Design the link between shoulder and elbow of a six-axis robot. Datum: the shoulder axis; z runs to the elbow, y to the left.

- Shoulder: reducer carrier, 130 mm register, end face at y = -58, fifteen M8 on a 108 circle, in three groups of five at 18° steps, centred at 60°, 180° and 300° from x toward z. An 8 mm dowel stands 10 mm out of the face at x = 54.
- Elbow, at z = 680: carrier with 96 register, end face also at y = -58, twelve M6 on a 76 circle, in three groups of four at 22° steps, centred at the same angles. A 6 mm dowel stands 8 mm out of the face at x = 38.
- Stay to the right of y = -53.
- Grease behind both carriers must stay in and be drainable. O-rings in their end faces, of 82 and 62 mm bore, seal on the link.
- A 24 mm cable bundle needs a protected way along the link, entering and leaving on the right. Clamps hold it outside at z = 113 and 506, each by two M6 set 36 mm apart across the link; an M6 earth screw sits under the lower one.
- Two elbow stop bushes, M10 with 16 mm cores, at x = ±46, z = 588; each takes 6 kN crosswise.
- In a crash a stop pushes the front edge with 35 kN, bending the link with about 4 kN m. It lands at z = 120, between y = -61 and -85.
- Thrown back, the link lands on a 50 mm polyurethane buffer at z = 160, y = -105, which takes 510 J in 25 mm: about 41 kN on the rear edge, or 6.5 kN m.
- The forearm runs in the plane y = 0, so its load also twists the link.
- 1,500 a year.

Twist and bending together call for a closed box, and the cables can then run inside it. A cored sand casting gives both. Ductile iron is more than twice as stiff as aluminium, and takes the threads and stop blows.

The box is 180 mm wide at the shoulder, 144 at the knee and 136 at the elbow, and tapers from 80 to 58 deep. With 7 mm walls the knee's section modulus is about 100,000 mm³, so the rear buffer's 6.5 kN m gives 65 MPa: for the box as a whole, stiffness and casting set the wall, not strength.

Where the stops land, 7 mm would be too weak. The front stop's 35 kN falls about 8 mm inside the edge of a wall that spans 62 mm; even if 50 mm of its length share the load, it would see about 520 MPa, and ductile iron yields at about 300. The rear buffer's 41 kN covers 50 mm of the rear wall's 61 mm span; even if 80 mm of its length share the load, that wall would see about 380 MPa. So the front and rear walls are thickened inward to 16 mm from z = 96 to 200, and run out to 7 mm above. There they see about 115 and 110 MPa, even if the 7 mm walls beside them leave their edges free to turn. This adds about 0.9 kg, close to the shoulder.

Both registers are 4 mm deep with floors at y = -58, so they are bored from one side in one setting. The screws enter from recesses on the outer face, with 18 mm of metal under their heads. The same recesses run on as slots that let the cables in and out. A shallow pocket and an M10 port serve each grease room.

Solid bosses inside back the stop bushes, whose cores sit 6 mm deep so that the seat takes the side load.

CAD program (CadQuery, mm):

```python
"""Upper arm."""

import math
import cadquery as cq

UPPER_ARM = 680  # J2 to the elbow axis, J3
DRAFT = 1.5
LEAD = 0.5  # lead-in chamfer of bores and spigots
PRESS = 0.02
SLOT_RUN, VENT_STEP = 2, 1  # a dowel that only clocks its piece stands in a slot so much longer than wide, over a vent so much under its size
TAP_DRILL = {6: 5}
CLEARANCE = {6: 6.6, 8: 9}
COUNTERBORE = {6: 11, 8: 14, 10: 18}


def polar(radius, angle):
    return radius * math.cos(math.radians(angle)), radius * math.sin(math.radians(angle))


def clusters(diameter, each, step):
    """Three groups of screws, one over each pillar of a reducer's carrier."""
    return tuple(polar(diameter / 2, 60 + 120 * k + step * (i - (each - 1) / 2)) for k in range(3) for i in range(each))


# output, carrier (spots, size, grip), dowel (radius, size, length)
J2_GEAR = (130, (clusters(108, 5, 18), 8, 18), (54, 8, 20))
J3_GEAR = (96, (clusters(76, 4, 22), 6, 18), (38, 6, 16))
REGISTER, RELIEF = 4, 3  # a carrier enters its link by this much; a pocket for grease lies over its middle
BOND_SEAT, BOND_BOSS = 20, 16
BOND_SIZE, BOND_THREAD, BOND_DRILLED = 6, 10, 13
PLUG_THREAD = 10
BUFFER_D, BUFFER_CORE, BUFFER_SINK = 32, 16, 6  # J3's stop bushes, each clamped on its steel core, which stands in a reamed seat
ARM_JOINT = -58  # y of both reducers' output faces
ARM_INNER, ARM_PARTING, ARM_OUTER = -62, -88, (-142, -120)  # y; the outer face slopes from J2 to J3
ARM_HUB = ARM_JOINT + REGISTER
ARM_FOOT, ARM_WAIST, ARM_HEAD, ARM_KNEE, ARM_WALL, ARM_EDGE = 90, 71, 68, 230, 7, 11
HUB_D = (156, 116)
RECESS_D, RECESS_FLOOR = (148, 108), -82
NOTCH_WIDTH, NOTCH_Z = 46, (98, 521)
ROOM_Z = (96, 612)  # the cored room for the harness
STOP_WALL, STOP_TOP = 16, 200  # the front and rear walls where J2's stops land, from the room's foot up to that height
WINDOW_D, WINDOW_Z = 38, (224, 517)
PAD_SIZE, PAD_PITCH, CLAMP_Z, SPARE_Z = (56, 24), 36, (113, 506), (152, 464)
CLAMP_SIZE = 6
J3_BUFFERS, BUFFER_SEAT = ((46, 588), (-46, 588)), ARM_INNER + 3  # x, z; y
BUFFER_SCREW, BUFFER_BOSS = 10, (50, 20)  # the boss inside: width, depth
ARM_BOND, BOND_FACE = (0, 82), RECESS_FLOOR - 2  # the arm's earth, under the lower clamp
INNER_PADS = ((-44, 508, 18, 40), (0, 122, 40, 22))  # x, z, width, height


def arm_outer(z):
    return ARM_OUTER[0] + (ARM_OUTER[1] - ARM_OUTER[0]) * z / UPPER_ARM


def arm_pad(z):
    return round(arm_outer(z)) - 3


def drill(places, diameter, start, end):
    """Cylinders at those places (x, z), from one y down to another."""
    return cq.Workplane("XZ", origin=(0, start, 0)).pushPoints(places).circle(diameter / 2).extrude(start - end)


def round_shape(diameter, x=0, y=0):
    return cq.Workplane("XY").moveTo(x, y).circle(diameter / 2)


def oblong(width, height, radius, x=0, y=0):
    shape = cq.Sketch().push([(x, y)]).rect(width, height).reset().vertices().fillet(radius)
    return cq.Workplane("XY").placeSketch(shape)


def drafted(shape, y, height, edge=0, draft=DRAFT):
    """The shape, stood up in the side view at y and drawn outward with draft, or inward if the height is negative; its far edge is rounded."""
    lump = shape.extrude(abs(height), taper=draft)
    if edge:
        lump = lump.faces(">Z").edges().fillet(edge)
    if height < 0:
        lump = lump.mirror("XY")
    return lump.rotate((0, 0, 0), (1, 0, 0), 90).translate((0, y, 0))


def blended(body, lump, radius):
    """Adds the lump, and rounds the corners where it meets what is there."""
    shells = body.shells().vals() + lump.shells().vals()

    def on_seam(edge):
        point = cq.Vertex.makeVertex(*edge.positionAt(0.4).toTuple())
        return all(point.distance(shell) < 0.001 for shell in shells)

    return body.union(lump).edges().filter(on_seam).fillet(radius)


def arm_line(inset=0):
    """Side outline: two hubs, joined by flanks that bend in at the knee."""
    foot, head, waist = ARM_FOOT - inset, ARM_HEAD - inset, ARM_WAIST - inset
    low = math.atan2(ARM_KNEE, waist) - math.acos(foot / math.hypot(waist, ARM_KNEE))
    high = math.atan2(ARM_KNEE - UPPER_ARM, waist) + math.acos(head / math.hypot(waist, UPPER_ARM - ARM_KNEE))
    ax, az = foot * math.cos(low), foot * math.sin(low)
    bx, bz = head * math.cos(high), UPPER_ARM + head * math.sin(high)
    run = 1500 * math.tan((low - high) / 2)  # from the knee's corner to the ends of its arc
    cx, cz = waist + run * math.sin(low), ARM_KNEE - run * math.cos(low)
    dx, dz = waist - run * math.sin(high), ARM_KNEE + run * math.cos(high)
    return (
        cq.Workplane("XY")
        .moveTo(ax, az)
        .lineTo(cx, cz)
        .tangentArcPoint((dx, dz), relative=False)
        .lineTo(bx, bz)
        .threePointArc((0, UPPER_ARM + head), (-bx, bz))
        .lineTo(-dx, dz)
        .tangentArcPoint((-cx, cz), relative=False)
        .lineTo(-ax, az)
        .threePointArc((0, -foot), (ax, az))
        .close()
    )


def arm_shell(inset, edge, flank=None):
    """The arm's shape, inset on all sides; its front and rear can lie deeper, by the flank."""
    slope = cq.Plane((0, ARM_OUTER[0] + inset, 0), (1, 0, 0), (0, -UPPER_ARM, ARM_OUTER[1] - ARM_OUTER[0]))
    shell = drafted(arm_line(flank or inset), ARM_PARTING, 70)
    shell = shell.cut(cq.Workplane(slope).rect(2000, 2000).extrude(100))
    shell = shell.faces("<Y").edges().fillet(edge)
    return shell.union(drafted(arm_line(flank or inset), ARM_PARTING, ARM_PARTING - ARM_INNER + inset, edge * 0.7))


def stop_walls():
    """What the core loses at front and rear where the stops land. The space between stands 1 proud of the core's other faces, so those walls stay as they are."""
    foot = STOP_TOP - ARM_WAIST + STOP_WALL
    # its top runs the walls out at 45 degrees
    side = cq.Workplane("XY").polyline([(-100, 0), (100, 0), (100, foot + 100), (0, foot), (-100, foot + 100)]).close()
    return drafted(side, 0, 200, draft=0).cut(arm_shell(ARM_WALL - 1, 6, STOP_WALL))


def upper_arm_outside():
    inner = ARM_INNER - 2
    arm = arm_shell(0, ARM_EDGE)
    for diameter, z in zip(HUB_D, (0, UPPER_ARM)):
        arm = blended(arm, drafted(round_shape(diameter, 0, z), inner, inner - ARM_HUB, draft=5), 2.5)
    for z in CLAMP_Z + SPARE_Z:
        arm = blended(arm, drafted(oblong(*PAD_SIZE, 7, 0, z), arm_pad(z) + 6, 6, draft=10), 2)
    for x, z, width, height in INNER_PADS:
        arm = arm.union(drafted(oblong(width, height, 5, x, z), inner, -5, draft=10))
    for x, z in J3_BUFFERS:
        arm = arm.union(drafted(round_shape(BUFFER_D, x, z), inner, inner - BUFFER_SEAT, draft=10))
    return arm


def recess_lines():
    """The keyhole at the shoulder and the drop at the elbow, which let the harness in and out."""
    low, high, span = NOTCH_WIDTH / 2 + 6, RECESS_D[1] / 2, UPPER_ARM - NOTCH_Z[1] - NOTCH_WIDTH / 2 - 6
    angle = -math.degrees(math.asin((high - low) / span))
    (ax, az), (bx, bz) = polar(low, angle), polar(high, angle)
    drop = (
        cq.Workplane("XY")
        .moveTo(ax, UPPER_ARM - span + az)
        .lineTo(bx, UPPER_ARM + bz)
        .threePointArc((0, UPPER_ARM + high), (-bx, UPPER_ARM + bz))
        .lineTo(-ax, UPPER_ARM - span + az)
        .threePointArc((0, NOTCH_Z[1]), (ax, UPPER_ARM - span + az))
        .close()
    )
    return round_shape(RECESS_D[0]), oblong(NOTCH_WIDTH, NOTCH_Z[0], 10, 0, NOTCH_Z[0] / 2), drop


def upper_arm_core():
    mouth = -150
    core = arm_shell(ARM_WALL, 6)
    core = core.intersect(drafted(oblong(200, ROOM_Z[1] - ROOM_Z[0], 10, 0, sum(ROOM_Z) / 2), 0, 200, draft=0))
    core = core.cut(stop_walls())
    width, depth = BUFFER_BOSS
    for x, z in J3_BUFFERS:
        boss = oblong(width, width, 14, x + math.copysign(width / 5, x), z + width / 5)
        core = core.cut(drafted(boss, BUFFER_SEAT, depth, 3))
    for shape in recess_lines():
        core = core.union(drafted(shape, mouth, mouth - RECESS_FLOOR, 4))
    core = core.cut(drafted(round_shape(BOND_BOSS, *ARM_BOND), BOND_FACE + 3, 5, draft=10))
    return core.union(drill([(0, z) for z in WINDOW_Z], WINDOW_D, ARM_INNER, ARM_INNER - ARM_WALL - 2))


def carrier_cuts(arm, gear, z):
    """The seat of a reducer's carrier: register, screws, clocking dowel, grease pocket and the spot-faced port of its drain plug."""
    output, (spots, size, grip), (reach, pin, length) = gear
    places = [(x, z + y) for x, y in spots]
    middle = [(0, z)]
    web = ARM_JOINT - grip

    # the register, with its lead-in
    radius = output / 2
    register = (
        cq.Workplane("XY", origin=(0, 0, z))
        .polyline([(0, ARM_HUB), (radius + LEAD, ARM_HUB), (radius, ARM_HUB - LEAD), (radius, ARM_JOINT), (0, ARM_JOINT)])
        .close()
        .revolve(360, (0, 0, 0), (0, 1, 0))
    )
    arm = arm.cut(register)

    # clearance holes and counterbores
    arm = arm.cut(drill(places, CLEARANCE[size], ARM_JOINT + 1, web - 1))
    arm = arm.cut(drill(places, COUNTERBORE[size], web, web - 12))

    # the dowel's slot points at the spigot that centres the piece, so their distance is free
    slot = (
        cq.Workplane("XZ", origin=(0, ARM_JOINT + 1, 0))
        .pushPoints([(reach, z)])
        .slot2D(SLOT_RUN + pin + PRESS, pin + PRESS)
        .extrude(length / 2 + 2)
    )
    arm = arm.cut(slot)
    arm = arm.cut(drill([(reach, z)], pin - VENT_STEP, ARM_JOINT, web - 8))

    # grease pocket and drain
    arm = arm.cut(drill(middle, round(0.6 * output), ARM_JOINT, ARM_JOINT - RELIEF))
    arm = arm.cut(drill(middle, PLUG_THREAD, ARM_JOINT + 1, web - 1))
    return arm.cut(drill(middle, COUNTERBORE[10], web, web - 8))


def make_upper_arm():
    arm = upper_arm_outside().cut(upper_arm_core())
    for gear, z in ((J2_GEAR, 0), (J3_GEAR, UPPER_ARM)):
        arm = carrier_cuts(arm, gear, z)
    for z in CLAMP_Z + SPARE_Z:
        arm = arm.cut(drill([(-PAD_PITCH / 2, z), (PAD_PITCH / 2, z)], CLAMP_SIZE, arm_pad(z) + 12, arm_pad(z) - 1))

    sunk = BUFFER_SEAT - BUFFER_SINK
    arm = arm.cut(drill(J3_BUFFERS, BUFFER_CORE + PRESS, BUFFER_SEAT + 1, sunk))
    arm = arm.cut(drill(J3_BUFFERS, BUFFER_SCREW, sunk + 1, BUFFER_SEAT - BUFFER_BOSS[1] - 1))

    arm = arm.cut(drill([ARM_BOND], BOND_SEAT, BOND_FACE, BOND_FACE - 3))
    arm = arm.cut(drill([ARM_BOND], BOND_SIZE, BOND_FACE + BOND_THREAD, BOND_FACE - 1))
    arm = arm.cut(drill([ARM_BOND], TAP_DRILL[BOND_SIZE], BOND_FACE + BOND_DRILLED, BOND_FACE))
    return arm.cut(drill(spare_holes(), CLAMP_SIZE, ARM_INNER + 4, ARM_INNER + 3 - 12))


def spare_holes():
    x, z, _, height = INNER_PADS[0]
    return [(x, z - height / 4), (x, z + height / 4)]


result = make_upper_arm()
```
